A laser cutter drops its scrap into low drawers that roll on the floor under the machine. This part lets the operator pull one out.

- Drawer wall: upright, 2 mm steel, 530 mm wide. Its top edge is 140 mm over the floor, its lower edge 70 mm.
- The machine's side skirt stands 420 mm in front of that wall. Skirt and frame end 150 mm over the floor.
- Nothing may stick out past the skirt, where people walk, yet a gloved hand must reach the grip from outside.
- Pull: 300 N. An accidental push down on the grip: 100 N.
- Surroundings: slag, dust and boots.
- 800 a year.

The grip has to come forward under the frame and stop short of the skirt. A strip of 4 mm S235, 160 mm wide at the grip and 480 mm at the drawer, does this with two bends, so it is laser-cut and folded, then welded to the drawer and painted.

A 45 mm leg lies flat on the drawer wall and gives the weld its length. The arm runs level with the wall's top edge, 10 mm under the frame, and ends 385 mm out, which is 35 mm behind the skirt. There a 32 mm lip turns down for the fingers to hook behind.

Pushing down is the worst load: 100 N x 381 mm on a section of 480 x 4²/6 = 1280 mm³ at the leg gives 30 MPa. A 300 N pull at the lip's edge gives about 21 MPa. Standing on the arm would bend the drawer wall; it is no step.

The drawer wall is the weak spot, and it sets the leg's width. Below the leg it carries the same push on half the thickness. Under a leg no wider than the grip, 100 N x 385 mm on 160 x 2²/6 = 107 mm³ would be 361 MPa, where mild steel yields at about 235 MPa, and the sheet beside the leg would take only part of that. The push could bend the wall for good. So the arm widens from the grip to a leg of 480 mm, which ends 25 mm short of the wall's ends: 480 x 2²/6 = 320 mm³ brings this down to 120 MPa. If the wall's middle takes half as much again, that is 180 MPa, still below yield.

The model, in CadQuery:

```python
"""Drawer handle. The origin is the middle of the drawer's underside, 70 mm over the floor; -X points out to the skirt."""

import cadquery as cq

SHEET = 4  # the inner bend radius is one thickness
DRAWER = (1560, 540, 70)
DRAWER_GRIP = -1165
GRIP_W, LEG_W = 160, 480  # the wide leg spreads a push on the grip over the drawer's 2 mm wall

root, top = -DRAWER[0] / 2, DRAWER[2]
leg, grip = LEG_W / 2, GRIP_W / 2
bend = 2 * SHEET  # outer bend radius

# Folded sheet, drawn in (x, z)
handle = (
    cq.Workplane("XZ")
    .moveTo(root, top - 45)
    .lineTo(root, top - bend)
    .tangentArcPoint((root - bend, top), relative=False)
    .lineTo(DRAWER_GRIP + bend, top)
    .tangentArcPoint((DRAWER_GRIP, top - bend), relative=False)
    .lineTo(DRAWER_GRIP, top - 32)
    .lineTo(DRAWER_GRIP + SHEET, top - 32)
    .lineTo(DRAWER_GRIP + SHEET, top - bend)
    .tangentArcPoint((DRAWER_GRIP + bend, top - SHEET), relative=False)
    .lineTo(root - bend, top - SHEET)
    .tangentArcPoint((root - SHEET, top - bend), relative=False)
    .lineTo(root - SHEET, top - 45)
    .close()
    .extrude(leg, both=True)
)

start, end = root - 10, DRAWER_GRIP + 10  # the arm's taper keeps clear of both bends
arm = (
    cq.Workplane("XY")
    .polyline([
        (root, -leg),
        (root, leg),
        (start, leg),
        (end, grip),
        (DRAWER_GRIP, grip),
        (DRAWER_GRIP, -grip),
        (end, -grip),
        (start, -leg),
    ])
    .close()
    .extrude(top)
)

result = handle.intersect(arm)
```
